A steering servo for model cars needs a floor that closes its case, supports its circuit board and lets its lead out, in dust and splashes. With x from the case's middle and z from the servo's underside, the case above is 41 × 20.4 mm at the seam, z 5.2, with a recess 0.8 mm high that starts 0.8 mm in from its edge; the board, 16.4 mm wide and 0.8 mm thick, runs from x −16 to 14.5 with its underside at z 3.2, chips facing down, under two rests of the case at x 9, and mustn't shift when the lead is pulled toward +x. The lead leaves at the +x end, centred at z 3.85, in a soft grommet with a 5.9 × 3 mm neck, and four 2 × 28 mm screws with 3.2 mm heads, at x ±17.8, y ±7.5, must end at z 31.6; 100,000 are wanted each year.

The screws settle the corners: to end at z 31.6 with 28 mm of shank, their heads must seat at z 3.6. I sink them in 3.4 mm wells, which leaves 2.4 mm of plastic above each seat to carry the clamping force.

The rest is a shallow tray, moulded in PA6-GF30 with a 1.2 mm floor and 1.4 mm walls. The floor leaves 2 mm under the board for its chips. Four 1 mm ledges carry the board at its long edges, clear of the middle. Two stops stand 0.1 mm beyond its +x end, so a pull on the lead ends there.

The grommet's notch is 5.6 mm wide and 2.7 mm high up to the seam. That squeezes the neck by 0.3 mm each way once the case closes over it. A 0.8 mm lip enters the case's recess with 0.1 mm of play a side, which is enough because no gear depends on this joint.

The model, in CadQuery:

```python
"""Bottom cover."""

import math
import cadquery as cq

CASE_L, CASE_W, CORNER_R = 41, 20.4, 1.5  # at the lower seam, where the case is widest
WALL = 1.2
DRAFT = 0.5
LOWER_SEAM = 5.2
LAP_H = 0.8
LOWER_SKIRT = 0.8
LOWER_LAP_PLAY = 0.1
BASE_INSET, BASE_WALL, BASE_DRAFT, BASE_EDGE_R = 0.25, 1.4, 1, 1
SCREW_X, SCREW_Y = 17.8, 7.5
SCREW_SEAT = 3.6
SCREW_HOLE_D = 2.2
SCREW_WELL_D = 3.4
BASE_POST_R = 2.5
ROOT_R = 0.3
LEAD_IN = 0.3
REST_X = 9
REST_T = 1
REST_Y = 7.2
SLACK = 0.2  # room that the mouldings' scatter can't close
MOTOR_L = 17
MOTOR_Z = 21.3
TAG_SEAT_H = 0.3
BOARD_TO = 14.5
BOARD_T = 0.8
BOARD_Z = MOTOR_Z - MOTOR_L - TAG_SEAT_H - BOARD_T
LEDGE_XS = (-6, REST_X)
BOARD_STOP_Y, BOARD_STOP_L, BOARD_STOP_PLAY = 6.2, 2, 0.1
LEAD_Z = 3.85
NOTCH = (5.6, 2.7)  # squeezes the grommet's neck onto the lead
GROMMET_R = 0.6
CORNERS = [(sx, sy) for sx in (-1, 1) for sy in (-1, 1)]
SCREWS = [(sx * SCREW_X, sy * SCREW_Y) for sx, sy in CORNERS]


def slope(height, angle=DRAFT):
    return height * math.tan(math.radians(angle))


END_WALL_X = CASE_L / 2 - BASE_INSET


def outline(z, inset=0.0):
    """The case's plan at height z, inset from its widest size."""
    plan = (
        cq.Sketch()
        .rect(CASE_L - 2 * inset, CASE_W - 2 * inset)
        .vertices()
        .fillet(max(CORNER_R - inset, 0.5))
        .reset()
    )
    return plan.moved(cq.Location((0, 0, z)))


def room(z, inset, post_r, corner_r):
    """The plan of a shell's hollow, with a screw post in each corner."""
    plan = (
        cq.Sketch()
        .rect(CASE_L - 2 * inset, CASE_W - 2 * inset)
        .push([(sx * (SCREW_X + post_r), sy * (SCREW_Y + post_r)) for sx, sy in CORNERS])
        .rect(4 * post_r, 4 * post_r, mode="s")
        .reset()
        .vertices("not(<X or >X or <Y or >Y)")
        .fillet(post_r)
        .reset()
        .vertices("<X or >X or <Y or >Y")
        .fillet(corner_r)
        .reset()
    )
    return plan.moved(cq.Location((0, 0, z)))


lap_top = LOWER_SEAM + LAP_H
cover = (
    cq.Workplane("XY")
    .placeSketch(
        outline(0, BASE_INSET + slope(LOWER_SEAM, BASE_DRAFT)),
        outline(LOWER_SEAM, BASE_INSET),
    )
    .loft(ruled=True)
    .faces("<Z")
    .edges()
    .fillet(BASE_EDGE_R)
)

lap_inset = LOWER_SKIRT + LOWER_LAP_PLAY
lap = (
    cq.Workplane("XY")
    .placeSketch(outline(LOWER_SEAM, lap_inset), outline(lap_top, lap_inset + slope(LAP_H)))
    .loft(ruled=True)
)

# A drafted pocket whose floor runs into its walls with a radius
room_inset = BASE_INSET + BASE_WALL
room_draft = slope(lap_top - WALL, BASE_DRAFT)
hollow = (
    cq.Workplane("XY")
    .placeSketch(
        room(WALL, room_inset + room_draft, BASE_POST_R + room_draft, 0.4 - room_draft),
        room(lap_top, room_inset, BASE_POST_R, 0.4),
    )
    .loft(ruled=True)
    .faces("<Z")
    .edges()
    .fillet(ROOT_R)
)
cover = cover.union(lap).cut(hollow)

# Four ledges hold the board against the rests of the case above, and two stops behind its end take a pull on the lead
ledge_w = CASE_W / 2 - BASE_INSET - WALL / 2 - REST_Y
ledges = (
    cq.Workplane("XY", origin=(0, 0, WALL))
    .pushPoints([(x, s * (REST_Y + ledge_w / 2)) for x in LEDGE_XS for s in (-1, 1)])
    .rect(REST_T, ledge_w)
    .extrude(BOARD_Z - WALL, taper=DRAFT)
)
cover = cover.union(ledges)

stop_x, stop_top = BOARD_TO + BOARD_STOP_PLAY, BOARD_Z + BOARD_T + SLACK
for s in (-1, 1):
    stop = (
        cq.Workplane("XZ", origin=(0, s * BOARD_STOP_Y, 0))
        .polyline([
            (stop_x, WALL),
            (stop_x + BOARD_STOP_L, WALL),
            (stop_x + BOARD_STOP_L, stop_top),
            (stop_x + LEAD_IN, stop_top),
            (stop_x, stop_top - LEAD_IN),
        ])
        .close()
        .extrude(REST_T / 2, both=True)
    )
    cover = cover.union(stop)

# Notch for the grommet's neck
notch = (
    cq.Workplane("YZ", origin=(END_WALL_X - 1.5 * BASE_WALL, 0, LEAD_Z + NOTCH[1] / 2))
    .rect(NOTCH[0], 2 * NOTCH[1])
    .extrude(2 * BASE_WALL)
    .edges("|X")
    .fillet(GROMMET_R)
)
cover = cover.cut(notch)

# Sunk screw holes
wells = (
    cq.Workplane("XY")
    .pushPoints(SCREWS)
    .circle(SCREW_WELL_D / 2 + slope(SCREW_SEAT))
    .extrude(SCREW_SEAT, taper=DRAFT)
)
holes = cq.Workplane("XY").pushPoints(SCREWS).circle(SCREW_HOLE_D / 2).extrude(lap_top)

result = cover.cut(wells).cut(holes)
```
